- Guides a magnet slider along the outside of a cylinder tube; one sits at each end of the slider, 1000 a year in all.
- Datum: z = 0 on the face of the magnet stack, z toward the slider's open end.
- Tube: stainless, ground to 17.9 mm. The stack's steel rings have 18.5 mm holes and must never touch it.
- Housing: bore 24 mm. A clamping face at z = 10, with a 19.4 mm hole, presses the part onto the stack with about 600 N.
- A rubber scraper for the tube, 21 mm outside and 2 mm thick, goes at the outer end and must not be squeezed by the clamping.
- Side load: 17 N of magnetic pull on the slider.
- Speed up to 0.5 m/s, up to 50 °C, greased once a year.

The bush slides on ground stainless with grease renewed only yearly, so I choose acetal. It is turned from rod in one chucking, which keeps bore and outside concentric.

The bore is 17.98 mm, a play of 0.08 mm on the tube. The stack's rings have 0.3 mm of room on each side, so the bush touches first. A groove 2 mm wide and 0.4 mm deep in the middle of the running length stores grease.

The scraper lies in a recess 21 mm across and 2.2 mm deep, 0.2 mm deeper than the scraper. The clamping force therefore passes round it, through the rim between 21 mm and the 23.96 mm outside. Less the edge chamfer, that rim has about 82 mm², so 600 N gives 7 MPa, a low stress for acetal.

With 17 N on the running faces the bearing pressure is far lower still, so the 7.8 mm left beside the recess is long enough.

The part in CadQuery (millimetres):

```python
"""Slider bush. It presses on the stack with z = 0; the scraper lies in the recess at its other end."""

import cadquery as cq

BREAK = 0.3  # broken edges and lead-ins
GREASE_W, GREASE_H = 2, 0.4  # a groove in the bore stores grease
BUSH_D, BUSH_BORE, BUSH_L = 23.96, 17.98, 10
SCRAPER_D = 21
SCRAPER_T = 2
SCRAPER_SEAT = SCRAPER_T + 0.2  # deeper than the scraper, which so carries no thrust
BUSH_GROOVE = (BUSH_L - SCRAPER_SEAT - GREASE_W) / 2

bush = (
    cq.Workplane("XY")
    .circle(BUSH_D / 2)
    .extrude(BUSH_L)
    .edges("%CIRCLE")
    .chamfer(BREAK)
    .faces(">Z")
    .workplane()
    .cboreHole(BUSH_BORE, SCRAPER_D, SCRAPER_SEAT)
    .edges(cq.selectors.RadiusNthSelector(0))
    .chamfer(BREAK)
)
groove = (
    cq.Workplane("XY")
    .workplane(offset=BUSH_GROOVE)
    .circle(BUSH_BORE / 2 + GREASE_H)
    .extrude(GREASE_W)
)

result = bush.cut(groove)
```
